A pair of load wheels under a pallet truck's fork rocks on this pin by 5 degrees each way as the floor changes. Two steel cheeks, each 9.5 mm thick and 120.7 mm apart over their outer faces, hold the pin in reamed 16 mm holes. Between them, the two rocker plates turn on bronze bushes of 16 mm bore and 9.5 mm length, centred 45.3 mm to each side of the middle. The pivot carries up to 7.5 kN. When the fork is down, its walls stand 82 mm from the middle on both sides. The pin must come out for wheel service, on damp, dirty warehouse floors. We need 600 a year.

Each bush loads the pin 10.3 mm from the middle of its cheek. Half of 7.5 kN on that lever is 39 N·m, or 97 MPa in a 16 mm pin, so C45 serves without hardening. The bushes see 3,750 / (16 x 9.5) = 25 MPa.

The shank is turned to 15.95 mm, which leaves room for 8 µm of zinc and lets the pin slide out by hand. A head 22 across and 4 thick stops it on one side. On the other, a groove of 12 mm diameter takes a DIN 6799 clip, 0.4 mm outside the cheek so that the clip goes on without force.

Head and tip reach 64 and 66 mm from the middle, well inside the fork's walls. A 1 mm chamfer leads the tip through four bores in line.

The model, in CadQuery:

```python
"""Pivot pin, along z. Its head bears on a cheek's outer face at z = 0; the middle between the cheeks is z = PIVOT_GRIP / 2."""

import cadquery as cq

T10 = 9.53
LEG_W = 101.6
PIVOT_D = 16

PIVOT_GRIP = LEG_W + 2 * T10

r, groove = PIVOT_D / 2 - 0.025, PIVOT_GRIP + 0.4
result = (
    cq.Workplane("XZ")
    .polyline([(0, -4), (10.5, -4), (11, -3.5), (11, 0), (r, 0), (r, groove), (6, groove), (6, groove + 1.35), (r, groove + 1.35),  # DIN 6799 groove
               (r, groove + 4), (r - 1, groove + 5), (0, groove + 5)])
    .close()
    .revolve(360, (0, 0), (0, 1))
)
```
